The end of an outer-rotor drone motor carries the propeller, holds the magnet ring and must move cooling air. Heights run inward from the propeller face.

- Propeller: four M4 screws on a 31 mm circle, spigot 18 x 3 mm; 265 N outward, 10.5 N m, 4,050 rpm.
- Shaft: 14.03 mm seat; its head, 17 mm across, lies from 3.5 to 5.5 mm and pulls on the cap.
- Bearing: the inner ring, 17.1 mm outside, must bear on the cap at 13 mm; its seal must stay free.
- Steel ring: 101 mm bore, 104 mm outside, starting at 7.5 mm.
- Magnets: 42, each 5.8 mm wide and 2 mm thick, against the ring's bore from 12 mm on, evenly spaced.
- Fixed coils lie close by: nothing inside 94 mm diameter may rise past 8.5 mm, except within 40 mm diameter.
- Air arrives through the coils and must leave at the rim.
- Yearly need: 30,000.

Disc, hub, vanes and magnet spacers in one piece suit die casting at 30,000 a year. A380 fills the thin vanes, and 2° of draft releases them.

The disc thins from 3.2 mm at the hub to about 2 mm near the rim. Sixteen radial vanes stiffen it and pump air; eight start at 26 mm radius, so that they don't crowd the hub. They end at 7.7 mm, below the coils. A 16 mm cutter opens an outlet between each two vanes.

Above the outlets the rim is unbroken. It is turned 0.08 mm over the ring's bore for a press fit, and a tooth 1.35 mm wide between each two magnets sets their spacing.

Four bosses, 10 mm high, give the M4 threads 2.5 diameters, and are blended into the hub. The shaft's head pulls on a turned seat at 5.5 mm. The hub ends in a collar 16.8 mm across, which touches the bearing's inner ring and clears its seal.

The model, in CadQuery:

```python
"""Rotor cap. Die-cast propeller face with a centrifugal fan; its rim carries the ring, and seats, spaces and drives the magnets."""

import math
import cadquery as cq

MOTOR_R = 52
POLES = 42
STACK_Z = 12
RING_BORE_R = 50.5
RING_Z = 7.5
DRAFT, CAST_STOCK = 2, 0.5  # die castings
PROP_FACE_R, PROP_CIRCLE_R, PROP_HOLES, PROP_BOSS_R, PROP_BOSS_H = 22, 15.5, 4, 4.2, 10  # propeller hub: 4 x M4 on 31
PROP_PILOT_R, PROP_PILOT_H = 9, 3.5  # free over the shaft's head, for the propeller hub's spigot of 18 x 3
CAP_R, CAP_RIM_Z, CAP_RIM_T, CAP_WEB, CAP_STEP = 51.5, 3, 2, 3.2, 1
HUB_R, HUB_H, HUB_COLLAR_R, HUB_BLEND, HUB_FILLET = 12.2, 12.5, 8.3, 2.5, 1.5  # the collar bears on the lower inner ring alone
VANES, VANE_W, VANE_ROOT_R, VANE_TOP = 16, 2.2, 26, 7.7
RIM_BORE_R, RING_PRESS = 48.8, 0.04  # the unbroken rim that carries the ring, and its press on the radius
OUTLET_D, OUTLET_H, OUTLET_AT_R, OUTLET_RUN = 16, 3, 54.8, 2.4  # the fan's outlets: the slot cutter and its path
COMB_R, COMB_W, COMB_H = (48.9, 50.3), 1.35, 2.5  # a tooth between each two magnets
SHAFT_SEAT_R = 7
SHAFT_HEAD_H = 2
HEAD_SEAT_Z = PROP_PILOT_H + SHAFT_HEAD_H
LOWER_BEARING_Z = 13
AXIS = (0, 0, 0), (0, 1, 0)  # the motor's axis, in the plane of the half sections


def lean(height, angle=DRAFT):
    return height * math.tan(math.radians(angle))


def half_section(*points):
    """The (r, z) outline of a round piece."""
    return cq.Workplane("XZ").polyline(points).close()


def hub_outline():
    """The hub, blended into the propeller's four bosses."""
    return (
        cq.Sketch()
        .circle(HUB_R)
        .parray(PROP_CIRCLE_R, 0, 360, PROP_HOLES)
        .circle(PROP_BOSS_R)
        .reset()
        .clean()
        .vertices()
        .filter(lambda v: abs(v.X * v.Y) > 1)
        .fillet(HUB_BLEND)
        .reset()
    )


def fan_wheel():
    """Disc, hub, vanes, rim and comb, with stock on the rim and on the hub's collar."""
    rim, seat, foot, collar, neck = CAP_R + CAST_STOCK, RING_BORE_R + CAST_STOCK, CAP_WEB - 0.1, LOWER_BEARING_Z + CAST_STOCK, HUB_R - 1
    floor = CAP_RIM_Z + CAP_RIM_T - 0.3
    disc = half_section(
        (0, 0), (PROP_FACE_R, 0), (PROP_FACE_R + CAP_STEP, CAP_STEP), (rim, CAP_RIM_Z), (rim - 0.2, RING_Z + CAST_STOCK), (seat + 0.15, RING_Z + 1),
        (seat, STACK_Z), (RIM_BORE_R, STACK_Z), (RIM_BORE_R - lean(STACK_Z - floor - 0.6), floor + 0.6), (RIM_BORE_R - 1, floor),
        (PROP_FACE_R, CAP_WEB), (0, CAP_WEB),
    ).revolve(360, *AXIS)
    hub = (
        cq.Workplane("XY", origin=(0, 0, CAP_WEB))
        .placeSketch(hub_outline())
        .extrude(PROP_BOSS_H - CAP_WEB, taper=DRAFT)
    )
    wheel = (
        disc.union(hub)
        .edges()
        .filter(lambda e: abs(e.positionAt(0.5).z - CAP_WEB) < 0.001 and e.positionAt(0.5).Length < PROP_FACE_R - 1)
        .fillet(HUB_FILLET)
    )
    wheel = wheel.union(
        half_section(
            (0, PROP_BOSS_H), (neck + 0.5, PROP_BOSS_H), (neck, HUB_H), (HUB_COLLAR_R + 0.2, HUB_H), (HUB_COLLAR_R, collar), (0, collar)
        ).revolve(360, *AXIS)
    )
    for root, start in ((HUB_R - 2, 0), (VANE_ROOT_R, 360 / VANES)):  # long and short vanes in turn
        wheel = wheel.union(
            cq.Workplane("XY", origin=(0, 0, foot))
            .polarArray(root, start, 360, VANES // 2)
            .rect(RIM_BORE_R + 0.5 - root, VANE_W, centered=(False, True))
            .extrude(VANE_TOP - foot, taper=DRAFT)
        )
    comb = (
        cq.Workplane("XY", origin=(0, 0, STACK_Z))
        .polarArray(COMB_R[0], 180 / POLES, 360, POLES)
        .rect(COMB_R[1] - COMB_R[0], COMB_W, centered=(False, True))
        .extrude(COMB_H, taper=DRAFT / 2)
    )
    return wheel.union(comb)


seat, over = RING_BORE_R + RING_PRESS, STACK_Z + COMB_H
ring_seat = half_section(
    (CAP_R, 0), (CAP_R, RING_Z), (seat, RING_Z), (seat, STACK_Z - 0.6), (seat - 0.2, STACK_Z), (seat - 0.2, over),
    (MOTOR_R + 2, over), (MOTOR_R + 2, 0),
).revolve(360, *AXIS)
bore = half_section(
    (0, 0), (PROP_PILOT_R + 0.4, 0), (PROP_PILOT_R, 0.4), (PROP_PILOT_R, HEAD_SEAT_Z - 0.2), (PROP_PILOT_R - 0.2, HEAD_SEAT_Z), (SHAFT_SEAT_R + 0.5, HEAD_SEAT_Z),
    (SHAFT_SEAT_R, HEAD_SEAT_Z + 0.5), (SHAFT_SEAT_R, LOWER_BEARING_Z), (HUB_R, LOWER_BEARING_Z), (HUB_R, over), (0, over),
).revolve(360, *AXIS)
outlets = (
    cq.Workplane("XY", origin=(0, 0, CAP_RIM_Z + CAP_RIM_T))
    .polarArray(OUTLET_AT_R, 180 / VANES, 360, VANES)
    .slot2D(OUTLET_RUN + OUTLET_D, OUTLET_D, 90)
    .extrude(OUTLET_H)
)
screw_holes = (
    cq.Workplane("XY")
    .polarArray(PROP_CIRCLE_R, 0, 360, PROP_HOLES)
    .circle(2)
    .extrude(PROP_BOSS_H)  # M4, through
)
cap = fan_wheel().cut(ring_seat).cut(bore).cut(outlets).cut(screw_holes)

result = cap
```
